People want to see into a closed wafer store without opening it. This is the uppermost pane in its end wall, beside the top tier of open wafer cassettes.

The pane fills a field 382.5 mm wide and 290 mm high, between two steel posts and two rails, all 30 mm deep and welded, with about a millimetre of scatter. Its outer face lies 8 mm behind the frame's face, and nothing of it may stand out behind the frame. M4 threads wait in the posts' flanks, 21 mm behind the frame's face: on the left, seen from outside, 120 mm above the field's centre, and on the right 120 mm below it. Screws go in from the inside only.

It carries no load but a hand's push, and must not splinter over the wafers. Static charge would draw dust to it, so it has to drain. The room is a cleanroom at 20 to 24 °C. Make 60 a year.

Glass could splinter over open cassettes, and ordinary clear plastic would hold a charge. Static-dissipative polycarbonate avoids both. The pane is cut from 3 mm sheet and bent hot along two lines, which needs no mould.

Only the left and right edges are folded back, because only the posts have threads. Top and bottom stay straight, 1 mm from the rails. The folds end 29.5 mm behind the frame's face, so they stay within its depth.

Across the bends the pane is 380.5 mm wide, 1 mm short of each post. The folds are left 3.6° open, so that their edges reach the posts and give way where the field is narrow.

One screw high on the left and one low on the right hold it. They share no axis, so it can't swivel. The left hole is round, 4.5 mm, and sets the height. The right one is a slot 7.5 mm long, so a thread that is slightly off doesn't strain the plastic. No hole goes through the part that people look through.

The model, in OpenSCAD:

```openscad
// Top window.

$fn = 96;

DEPTH = 1850;
CORNER = 50;
BAR = 30;
END_SPAN = DEPTH - 2 * CORNER;
WINDOW_T = 3;
CLEAR_4 = 4.5;
SKIRT_TOP = 340;
FASCIA_BOTTOM = 2730;
FIELD = [SKIRT_TOP + 2 * BAR, FASCIA_BOTTOM - 2 * BAR];
ROW_PITCH = 660;
TOP_ROW = [FIELD[0] + 3 * ROW_PITCH, FIELD[1]];
END_POST = 477.5;
END_BAY = [-END_SPAN / 2, -END_POST - BAR / 2];

PANEL_RECESS = 8;
PANEL_BACK = BAR - 0.5;
PANEL_SIDE_GAP = 1;  // room at the bends for the welded frame's scatter
PANEL_END_GAP = 1;
PANEL_SLOT = 7.5;
PANEL_SCREW_Y = 21;
LOW_PANEL_INSET = 25;

function size(span) = span[1] - span[0];

// The side flanges are left so many degrees open: their edges bear on the posts, and spring in where a bay is narrow.
function panel_splay(recess, t) =
    floor(10 * atan2(PANEL_SIDE_GAP, PANEL_BACK - recess - 2 * t)) / 10;

function panel_gap(y, recess, t) =
    PANEL_SIDE_GAP - (y - recess - 2 * t) * tan(panel_splay(recess, t));

function arc(centre, r, from, to, steps = 24) =
    [for (i = [0:steps]) let (a = from + (to - from) * i / steps)
        centre + r * [cos(a), sin(a)]];

// A bend of 90 degrees less splay, and its leg. The origin is the sharp outer corner;
// the flat end runs one thickness into the sheet.
module flange(height, t, splay) {
    inner = t;
    outer = inner + t;
    centre = [-outer, outer];
    leg = [tan(splay), 1] * (height - outer);
    outside = arc(centre, outer, -90, -splay);
    inside = arc(centre, inner, -splay, -90);
    polygon(concat(
        [[-outer - t, 0]],
        outside,
        [outside[len(outside) - 1] + leg, inside[0] + leg],
        inside,
        [[-outer - t, t]]
    ));
}

// A sheet that faces -y, with its side edges folded toward +y; the bends have an inner radius of one thickness.
module tray(width, height, ys, t, splay) {
    linear_extrude(height, center = true)
        translate([0, ys[0]]) {
            translate([-width / 2 + 2 * t, 0])
                square([width - 4 * t, t]);
            for (side = [0, 1])
                mirror([side, 0])
                    translate([width / 2, 0])
                        flange(size(ys), t, splay);
        }
}

module slot(length, d, h) {
    hull()
        for (side = [-1, 1])
            translate([side * (length - d) / 2, 0, 0])
                cylinder(d = d, h = h, center = true);
}

module panel(xs, zs, recess = PANEL_RECESS, t = WINDOW_T) {
    splay = panel_splay(recess, t);
    x = size(xs) / 2 - panel_gap(PANEL_SCREW_Y, recess, t);
    z = size(zs) / 2 - LOW_PANEL_INSET;

    difference() {
        tray(size(xs) - 2 * PANEL_SIDE_GAP, size(zs) - 2 * PANEL_END_GAP,
             [recess, PANEL_BACK], t, splay);

        // one round hole sets the panel's height; the other is a slot
        translate([-x, PANEL_SCREW_Y, z])
            rotate([0, 90, splay])
                cylinder(d = CLEAR_4, h = 4 * t, center = true);
        translate([x, PANEL_SCREW_Y, -z])
            rotate([0, 90, -splay])
                slot(PANEL_SLOT, CLEAR_4, 4 * t);
    }
}

panel(END_BAY, TOP_ROW);
```
